- Seat for the battery on top of a spraying drone. It also closes a hatch in the deck below.
- Pack: 96 x 175 x 76 mm, 2.7 kg, long side along y, centred. It rests on a 3 mm foam pad and is changed after every flight, without tools.
- Two hook-and-loop belts, 20 mm wide and 1.2 thick, go under the pack at y = ±45 and close over its top.
- Deck: M3 screws at (±38, ±80), on spacers that hold the tray 2 mm above it.
- Hatch: 76 x 138 mm, centred, with a 5 mm band of foam round it, 3 mm thick, that the tray must press down evenly.
- A hard landing makes the pack press, or push sideways, with about 80 N.
- Wet, with traces of pesticide. 200 a year.

The hatch wants an unbroken lid and the pack wants edges, so I take one sheet with its rims bent up: 1 mm 5052-H32, laser cut and bent at a 1.5 mm inside radius.

The base covers the hatch and its foam with no opening over either, and it squeezes that foam from 3 mm to 2. The four screw holes lie outside the foam.

At both ends a 12 mm lip runs across the full width. The lips are 176 mm apart inside, so a 175 mm pack drops in easily and can't slide far. Along the sides, full lips would be in the belts' way. There I use four ears, 46 mm wide and 12 mm high, at y = ±45, with 1.5 mm of room beside the pack.

Each ear has a 22 mm slot at its foot. The belt passes out through it and up, so it stays with the tray when the pack is lifted out, and the ear stands on the 12 mm of metal left on each side of the slot. That metal sets the ear's width: a pack thrown sideways tips onto the top edges of two ears, and 80 N at 11.5 mm above the middle of the base sheet is 920 Nmm on four strips of 12 x 1 mm (8 mm³ in all), or 115 MPa, while 5052-H32 yields at about 190. Ears 34 mm wide would leave only 6 mm on each side, and at 230 MPa they would stay bent.

The model, in CadQuery:

```python
"""Battery tray."""

import cadquery as cq

CLEAR = {2.5: 2.9, 3: 3.4, 4: 4.5, 5: 5.5}  # ISO 273 medium
SHEET_BEND = 1.5


def four(x, y):
    return [(a * x, b * y) for a in (1, -1) for b in (1, -1)]


BATTERY = (96, 175, 76)
TRAY_T = 1
TRAY_LIP = 12
PAD_T = 3
TRAY_LENGTH = BATTERY[1] + 3
POST_PATTERN = (38, 80)
BELTS = (-45, 45)
BELT_W = 20
EAR_W = 46  # leaves 12 on each side of the belt's slot, to hold a pack thrown sideways

end, outer = TRAY_LENGTH / 2, SHEET_BEND + TRAY_T
edge = BATTERY[0] / 2


def channel(plane, half, width):
    """A bent sheet with a lip at each end, centred on the plane."""
    return (
        plane.moveTo(-half, TRAY_LIP)
        .lineTo(-half, outer)
        .tangentArcPoint((outer - half, 0), relative=False)
        .lineTo(half - outer, 0)
        .tangentArcPoint((half, outer), relative=False)
        .lineTo(half, TRAY_LIP)
        .lineTo(half - TRAY_T, TRAY_LIP)
        .lineTo(half - TRAY_T, outer)
        .tangentArcPoint((half - outer, TRAY_T), relative=False)
        .lineTo(outer - half, TRAY_T)
        .tangentArcPoint((TRAY_T - half, outer), relative=False)
        .lineTo(TRAY_T - half, TRAY_LIP)
        .close()
        .extrude(width / 2, both=True)
    )


tray = channel(cq.Workplane("YZ"), end, 2 * edge)
for y in BELTS:
    tray = tray.union(channel(cq.Workplane("XZ", origin=(0, y, 0)), edge + outer, EAR_W))

slots = (
    cq.Workplane("XY")
    .pushPoints(four(edge - SHEET_BEND + outer, BELTS[1]))
    .box(2 * outer, BELT_W + 2, TRAY_T + PAD_T, centered=(True, True, False))
)
holes = cq.Workplane("XY").pushPoints(four(*POST_PATTERN)).circle(CLEAR[3] / 2).extrude(TRAY_T)

result = tray.cut(slots).cut(holes)
```
